- Gives the driven wheel of a 16 kg robotic mower its grip on wet grass, on slopes of 45 %.
- Wheel: a polypropylene rim, 36 mm wide. Its radius is 106 mm in the middle and 105.7 mm at the edges.
- The axle must stand 122 mm above hard ground.
- Room across: 20 mm to each side of the rim's middle.
- Drive: up to 15 N·m in jolts, both ways, at 39 rpm.
- It also crosses paving, where the mower shouldn't shake.
- Sun, rain, mud, stones; nobody will ever refit it.
- 80,000 a year.

Since it must never come off, the tyre is injected onto the finished wheel as a second shot. TPE bonds to polypropylene, and the joint is lightly loaded: 15 N·m at 106 mm is 142 N. The tread is soft, so only the rim above the lug that pushes carries it. Over one pitch of one row, 33 x 18 mm or about 600 mm², that is 0.24 MPa, and a sound bond bears over 1 MPa. No hooks or grooves are needed.

For grip there are two rows of 20 lugs. They stand 6 mm above the crown of the tread and reach the 122 mm radius. Each narrows from about 5.7 mm at the crown to 2.2 mm at its tip, so that it bites into turf. From the tyre's middle to its sides each lug also slims, by up to 0.45 mm on each flank, so that the two halves of the mould draw off along the axle.

One row lies half a pitch behind the other. On paving, 20 lugs in line would let the axle rise and fall by 122 x (1 - cos 9°) = 1.5 mm. Staggered, it is 0.4 mm. The lugs run 0.9 mm past each side of the rim, to 37.8 mm in all.

The model, in CadQuery:

```python
"""Tyre. Tread moulded onto the wheel: two rows of lugs, one half a pitch behind the other."""

import cadquery as cq

AXLE_Z = 122                   # radius over the lugs
TYRE_W = 36
TYRE_R = 114
CROWN_R = 116
RIM_R = 106
LUGS = 20

w = TYRE_W / 2


def tooth(z, s):
    corners = [
        (RIM_R + 1, -0.6),
        (TYRE_R, -3.4 + s),
        (AXLE_Z - s, -1.1 + s / 3),
        (AXLE_Z - s, 1.1 - s / 3),
        (TYRE_R, 3.4 - s),
        (RIM_R + 1, 0.6),
    ]
    return cq.Wire.makePolygon([cq.Vector(x, y, z) for x, y in corners], close=True)


def stack(*wires):
    return cq.Solid.makeLoft(list(wires), True)


def around(shape, count, start=0):
    return (
        cq.Workplane("XY")
        .polarArray(0, start, 360, count)
        .eachpoint(lambda loc: shape.moved(loc), True)
    )


tyre = (
    cq.Workplane("XZ")
    .polyline([
        (RIM_R - 0.3, -w),
        (TYRE_R - 1.5, -w),
        (TYRE_R - 0.3, -w + 3.5),
        (CROWN_R - 0.8, -w + 5),
        (CROWN_R, 0),
        (CROWN_R - 0.8, w - 5),
        (TYRE_R - 0.3, w - 3.5),
        (TYRE_R - 1.5, w),
        (RIM_R - 0.3, w),
        (RIM_R, 0),
    ])
    .close()
    .revolve(360, (0, 0, 0), (0, 1, 0))
    .union(around(stack(tooth(0, 0), tooth(w + 0.9, 0.45)), LUGS))
    .union(around(stack(tooth(0, 0), tooth(-w - 0.9, 0.45)), LUGS, 180 / LUGS))
)

result = tyre
```
